A tubular heater snakes through the 20 mm air gap between an incubator's jacket and its chamber. It is held firmly only at the rear. Your clip supports it at three of its five front turns, where it runs across; three per cabinet, 4,500 a year.

Take the jacket's inner face as datum. The heater is 6.5 mm thick and its axis must stay 10 mm from that face. The chamber's wall is at 20 mm, and neither heater nor clip may touch it. The jacket is 1 mm stainless steel 304.

The clips are in place first. Then the heater is pushed in from the front, as one bent piece. The chamber's flange comes 26 mm in front of the heater's axis.

The heater weighs 0.95 kg. Two clips sit on the jacket's sides, where the tube runs upright and can slide down through them, so allow all 9.3 N on the third, on the jacket's floor. The heater reaches 350 °C, and its front turns are 484 mm ahead of its rear fixing, so it must be free to grow.

The heater arrives from the front and later grows toward the front, so one open slot serves both. The clip is a small angle of 1 mm 304, laser-cut and bent. It bears 350 °C and can be spot-welded to the jacket, which is the same steel.

The slot is 7 mm wide, 0.5 mm more than the heater, and centred 10 mm above the jacket's face. It guides the tube across the gap and leaves it free lengthwise. A play of 0.1 mm is too little for that: the tube and the laser-cut slot can each be 0.1 mm out, and the tube then jams. Of 0.5 mm, at least 0.3 mm is left. The tube can lie 0.25 mm off the slot's middle, which still leaves 6.5 mm to the jacket and to the chamber. The slot's closed end is 2.25 mm behind the tube, so a heater that is bent 1 mm short still seats at the rear.

From 20 to 350 °C the heater grows by up to 484 x 0.000017 x 330 = 2.7 mm. The slot runs on 15 mm in front of the heater's axis, so the tube can't leave it.

The upright is 18 mm high, which keeps it 2 mm off the chamber. It is 30 mm wide, so the clip ends 11 mm behind the chamber's flange. The foot, 14.5 x 30 mm, gives room for the welds.

The model, in build123d:

```python
"""Heater clip."""

from build123d import *

SHEET = 1
AIR_GAP = 20
HEATER_D = 6.5
CUT = Mode.SUBTRACT


def folded(path, t, width):
    """Sheet folded along a mid-plane path in XZ, with an inside radius of one thickness."""
    with BuildPart() as part:
        with BuildSketch(Plane.XZ):
            with BuildLine():
                FilletPolyline(*path, radius=1.5 * t)
            trace(line_width=t)
        extrude(amount=width / 2, both=True)
    return part.part


with BuildPart() as part:
    add(folded([(14, SHEET / 2), (0, SHEET / 2), (0, AIR_GAP - 2)], SHEET, 30))
    with BuildSketch(Plane.YZ):
        with Locations((-13, AIR_GAP / 2)):  # ends 2 mm further back than the tube needs, for a heater bent short
            SlotCenterToCenter(30, HEATER_D + 0.5)  # the tube stays free when it and the slot are each 0.1 mm out
    extrude(amount=SHEET, both=True, mode=CUT)

result = part.part
```
